In a soft robot finger, cords pull the tip toward the root, and this part takes the push between the two. It carries 225 N while it bends up to 90° one way and 30° the other, over 50.7 mm of free length.

Measured down from the upper of two 3 mm pins, the lower pin is at 82.2 mm. At each end it stands in a slot 20.4 mm wide that runs 3.4 mm past the pin. Six hard ribs, 4 mm thick, are centred at 9.1 mm and every 11.8 mm after that, and this part must keep them there. Each has a notch 2.2 mm high and 0.6 mm wide, from 11 to 12.7 mm to one side of the line through the pins. A loose leaf on each face keeps the part from buckling. Silicone surrounds everything. The yearly need is 1,200.

Bending stress grows with thickness, so the strip is as thin as the push allows: 0.15 mm of hard-rolled 301. An even 90° bend gives 193,000 × 0.075 × 1.571 / 50.7 = 450 MPa. The real bend gathers between some ribs, so the steel must spring back from well above that.

The width of 20 mm fills the end slots. Beside a pin hole the push makes 225 / (16.9 × 0.15) = 89 MPa, and the hole's edge bears 225 / (3 × 0.15) = 500 MPa on the pin.

Holes of 3.1 mm fit the pins closely, because this strip alone sets the distance from root to tip. Six teeth along one edge, 2 mm wide and 2.5 mm long, stand in the ribs' notches. Their roots are rounded to 1 mm.

It is laser-cut along the rolling direction, then brushed, so that its edges don't cut the silicone.

The model, in FreeCAD:

```python
"""Spine strip. The upper pin's centre is at x = 15.5, y = 4.2, and the teeth point toward -x."""

import FreeCAD as App
import Part
from FreeCAD import Vector

INSIDE_R = 1
RIBS = 6
RIB_PITCH = 11.8
FIRST_NOTCH_Z = 1
SPINE_T = 0.15
SPINE_W = 20
SPINE_Y = 15.5
SPINE_PIN_HOLE = 3.1
SPINE_PIN_ZS = (4.2, -78)
SPINE_END = 3
TOOTH_W = 2
TOOTH_L = 2.5


def notch_z(k):
    return FIRST_NOTCH_Z - k * RIB_PITCH


def rib_z(k):
    return notch_z(k) + RIB_PITCH / 2


SPINE_TOP, SPINE_FOOT = SPINE_PIN_ZS[0] + SPINE_END, SPINE_PIN_ZS[1] - SPINE_END
RIB_INSERTS = [Vector(0, 0, rib_z(k)) for k in range(1, RIBS + 1)]


def upright_edges(shape):
    return [e for e in shape.Edges if abs(e.CenterOfMass.z) < 1e-6]


def rounded_plate(x, y, length, width, radius):
    plate = Part.makeBox(length, width, SPINE_T, Vector(x - length / 2, y - width / 2, -SPINE_T / 2))
    return plate.makeFillet(radius, upright_edges(plate))


def spine_blank():
    """x runs across the finger's depth, y up the finger."""
    return rounded_plate(SPINE_Y, (SPINE_TOP + SPINE_FOOT) / 2, SPINE_W, SPINE_TOP - SPINE_FOOT, 1)


def spine_strip():
    blank, edge = spine_blank(), SPINE_Y - SPINE_W / 2
    teeth = [rounded_plate(edge, at.z, 2 * TOOTH_L, TOOTH_W, 0.5) for at in RIB_INSERTS]
    strip = blank.multiFuse(teeth).removeSplitter()
    inside = [
        e for e in upright_edges(strip)
        if abs(e.CenterOfMass.x - edge) < 1e-6 and SPINE_PIN_ZS[1] < e.CenterOfMass.y < 0
    ]
    strip = strip.makeFillet(INSIDE_R, inside)
    for z in SPINE_PIN_ZS:
        strip = strip.cut(Part.makeCylinder(SPINE_PIN_HOLE / 2, 3 * SPINE_T, Vector(SPINE_Y, z, -1.5 * SPINE_T)))
    return strip


result = spine_strip()
Part.show(result)
```
